We need the floor of a robot's lifting scoop: a flat sheet that carries whatever the robot gets under. Two a year.

Take as datum the midpoint between the two rear mounting blocks, with x forward and y across. The blocks, 20 x 29 mm, sit under the sheet at x = 0 and x = 40, y = ±96. Each has four M3 threads at ±5.5 in x and ±9.5 in y. A 0.8 mm spring steel strip, 350 mm wide, lies under the sheet from x = 28.5, passes over the front blocks, and starts to bend upward at x = 51. It has pairs of M3 holes, 8 mm apart, at x = 45.5 and y = 0 and ±146.

The scoop lifts 4 kg, which may all sit on one front corner. It is pressed on to mats and paving, and slides under other robots.

The hard case is 4 kg on a corner. The sheet must support the strip over its full 350 mm, so the corner hangs 69.5 mm outside the blocks' outer screw row. That is 39 N x 69.5 mm = 2.7 N m. With four holes in the row, 58.4 mm of width is left, and at 2.5 mm thick the mean stress is 45 MPa. It gathers toward the loaded front edge, perhaps to 80 MPa. That is too near the limit of a phenolic sheet, so I use G10 glass epoxy.

It is a flat outline with holes, so it is routed in one setting. The sheet is 72 mm deep and ends 0.5 mm short of the strip's bend, so it doesn't ride up the radius. Sixteen 3.4 mm holes serve the blocks and six the strip. The corners are rounded at 2 mm.

The part in CadQuery (millimetres):

```python
"""Scoop plate. The origin is the middle of its rear edge, on the underside; the brief's datum lies at x = 21.5 here."""

import cadquery as cq

SIDES = (-1, 1)


def grid(x, y):
    return [(i * x / 2, j * y / 2) for i in SIDES for j in SIDES]


CLEAR = {3: 3.4, 4: 4.5}
BLOCK_HOLES = grid(11, 19)
LIFT_ARM_Y = 96
SCOOP_W, SCOOP_L, SCOOP_T, SCOOP_BLOCKS = 350, 72, 2.5, (21.5, 61.5)
STRIP_SCREWS = [(67, y + s * 4) for y in (-146, 0, 146) for s in SIDES]


def block_screws(stations):
    return [(s + x, side * LIFT_ARM_Y + y) for s in stations for side in SIDES for x, y in BLOCK_HOLES]


plate = (
    cq.Workplane("XY")
    .box(SCOOP_L, SCOOP_W, SCOOP_T, centered=(False, True, False))
    .edges("|Z")
    .fillet(2)
    .faces(">Z")
    .workplane(origin=(0, 0, 0))
    .pushPoints([*block_screws(SCOOP_BLOCKS), *STRIP_SCREWS])
    .hole(CLEAR[3])
)

result = plate
```
